- The motor gear that turns a robot's base joint. All depths are below the motor's mounting face.
- It drives a wheel of module 2 with 92 teeth and a 20° pressure angle, at 120 mm centre distance. The wheel's teeth lie 34 to 48 mm deep.
- Motor shaft: 24 mm across, 50 mm long, with an 8 mm key that stands 3 mm proud from 9 to 47 mm deep. Its collar, 28 mm across, ends 5 mm deep.
- The gear goes in and out with the motor, through a round room 66 mm across whose floor is 53 mm deep.
- Peak torque 17 Nm, both ways, with frequent reversals; up to 4,025 rpm.
- Runs in oil.
- 1,500 a year.

Centre distance and module fix the teeth: 2 × 120 / 2 − 92 = 28. The tips are 60 mm across and pass the 66 mm room with 3 mm all round.

The teeth are 18 mm wide for a 14 mm wheel. They overlap it by 1 mm at the bottom and 3 mm at the top, so small errors in height cost no contact.

A 40 mm hub runs up to the shaft's collar and makes the gear 49 − 5 = 44 mm long. The key carries the torque. An M6 set screw opposite it, in the hub's 8 mm wall, stops the gear from creeping along the shaft.

At peak, a tooth sees 17 / 0.028 = 607 N, which is about 56 MPa at its root. Flank wear under reversals decides the material, so it is 16MnCr5, hobbed and case-hardened. The bore is ground last to remove hardening distortion; the flanks stay as hobbed.

The model, in CadQuery:

```python
"""A1 pinion. Its toothed end lies on z = 0, 49 mm below the motor's mounting face; z runs up toward the motor."""

import math
import cadquery as cq

MODULE, TEETH, WIDTH = 2, 28, 18
BACKLASH = 0.03  # of the module, on each gear of a pair
BORE, HUB, LENGTH = 24, 40, 44
KEY = (8, 3)  # key width, height over the shaft
SCREW, SCREW_Z, SCREW_PITCH = 6, 31, 1


def polar(r, angle):
    return r * math.cos(angle), r * math.sin(angle)


def flank(radius, pitch_r):
    """Half a tooth's angle at a radius, on an involute of 20 degrees."""
    base = pitch_r * math.cos(math.radians(20))

    def involute(r):
        a = math.acos(min(base / r, 1))
        return math.tan(a) - a

    return (math.pi / 2 - BACKLASH) * MODULE / (2 * pitch_r) + involute(pitch_r) - involute(radius)


def toothed():
    """An outline with teeth all round, each flank a spline from root to tip."""
    pitch_r = MODULE * TEETH / 2
    radii = [pitch_r + h * MODULE for h in (-1.25, -0.8, -0.3, 0.3, 1)]
    half_tooth = [(r, flank(r, pitch_r)) for r in radii]
    profile = cq.Workplane("XY")
    for k in range(TEETH):
        middle = k * 2 * math.pi / TEETH
        up = [polar(r, middle - a) for r, a in half_tooth]
        down = [polar(r, middle + a) for r, a in reversed(half_tooth)]
        profile = profile.lineTo(*up[0]) if k else profile.moveTo(*up[0])
        profile = profile.spline(up[1:], includeCurrent=True).lineTo(*down[0]).spline(down[1:], includeCurrent=True)
    return profile.close()


hub = cq.Workplane("XY").circle(HUB / 2).extrude(LENGTH)
bore = cq.Workplane("XY").circle(BORE / 2).extrude(LENGTH)
keyway = cq.Workplane("XY").box(BORE / 2 + KEY[1] + 0.2, KEY[0], LENGTH, centered=(False, True, False))
set_screw = (
    cq.Workplane("YZ", origin=(-HUB / 2, 0, SCREW_Z))
    .circle(SCREW / 2)
    .extrude((HUB - BORE) / 2 + 3 * SCREW_PITCH)
)

result = (
    toothed()
    .extrude(WIDTH)
    .union(hub)
    .cut(bore)
    .edges("%CIRCLE")
    .edges(cq.selectors.RadiusNthSelector(0))
    .chamfer(0.4)
    .cut(keyway)
    .cut(set_screw)
)
```
